A cover is wanted for the middle of an air gripper's face. It also has to steady the front of a fixed centre tube, 11.4 mm in diameter, that passes through it.

The guide has a recess 41.6 mm across and 2 mm deep, and nothing may stand above its face. In the recess floor are three M3 threads on a 31 mm circle at 60, 180 and 300°. Jaws 8 mm wide come up through the face at 0, 120 and 240°. Their inner ends are at radius 14.5 mm when shut and move outward from there. Below the recess floor, moving steel parts come within 0.5 mm.

The tube carries light side loads from a push rod. Dry indoor air, visible to the customer. Quantity: 1,000 a year.

The recess is 2 mm deep and must end flush, so this is a flat disc of 2 mm stainless 304, 41 mm across. It needs no coating in dry air.

A laser cuts the outline and the three jaw notches. Each notch is 8.6 mm wide, 0.3 clear on either side of the jaw, and starts at radius 13.5, which leaves 1 mm behind a shut jaw. Their corners have a 0.5 mm radius.

A laser-cut edge is too rough and loose to support the tube, so that hole is reamed to 11.45 mm, 0.05 over the tube. The countersinks are made in the same jig, because the countersunk screws are what centre the plate; the recess leaves it 0.3 mm all round. They are 6.5 mm across. The cone of an M3 head, carried on to a sharp edge, is up to 6.3 mm across, so in a 6 mm countersink the head could stand 0.15 mm above the face; in this one the largest head lies 0.1 mm below it.

The part in FreeCAD (millimetres):

```python
"""End plate."""

import math
import FreeCAD as App
import Part
from FreeCAD import Vector

JAWS = (0, 120, 240)
BETWEEN_JAWS = (60, 180, 300)
M3_CLEAR = 3.4
PLATE_D, PLATE_T, PLATE_GAP = 41, 2, 0.3
PLATE_SCREW_CIRCLE, PLATE_SINK_D, NOTCH_START, NOTCH_R = 31, 6.5, 13.5, 0.5  # the sinks take M3 heads of up to 6.3 over the sharp edge
JAW_W = 8
TUBE_D = 11.4
TUBE_PLAY = 0.05  # in the end plate, which is the tube's front bearing


def polar(r, angle):
    return r * math.cos(math.radians(angle)), r * math.sin(math.radians(angle))


def on_circle(d, angles, z=0):
    """Places on a bolt circle."""
    return [Vector(*polar(d / 2, a), z) for a in angles]


notch_w = JAW_W + 2 * PLATE_GAP
notch = Part.makeBox(PLATE_D, notch_w, PLATE_T, Vector(NOTCH_START, -notch_w / 2, 0))
notch = notch.makeFillet(NOTCH_R, [e for e in notch.Edges if e.BoundBox.ZLength > PLATE_T / 2])

plate = Part.makeCylinder(PLATE_D / 2, PLATE_T)
for angle in JAWS:
    plate = plate.cut(notch.rotated(Vector(0, 0, 0), Vector(0, 0, 1), angle))
plate = plate.cut(Part.makeCylinder((TUBE_D + TUBE_PLAY) / 2, PLATE_T))

sink_depth = (PLATE_SINK_D - M3_CLEAR) / 2  # 90 degree countersink
for place in on_circle(PLATE_SCREW_CIRCLE, BETWEEN_JAWS):
    plate = plate.cut(Part.makeCylinder(M3_CLEAR / 2, PLATE_T, place))
    plate = plate.cut(Part.makeCone(M3_CLEAR / 2, PLATE_SINK_D / 2, sink_depth, place + Vector(0, 0, PLATE_T - sink_depth)))

result = plate
Part.show(result)
```
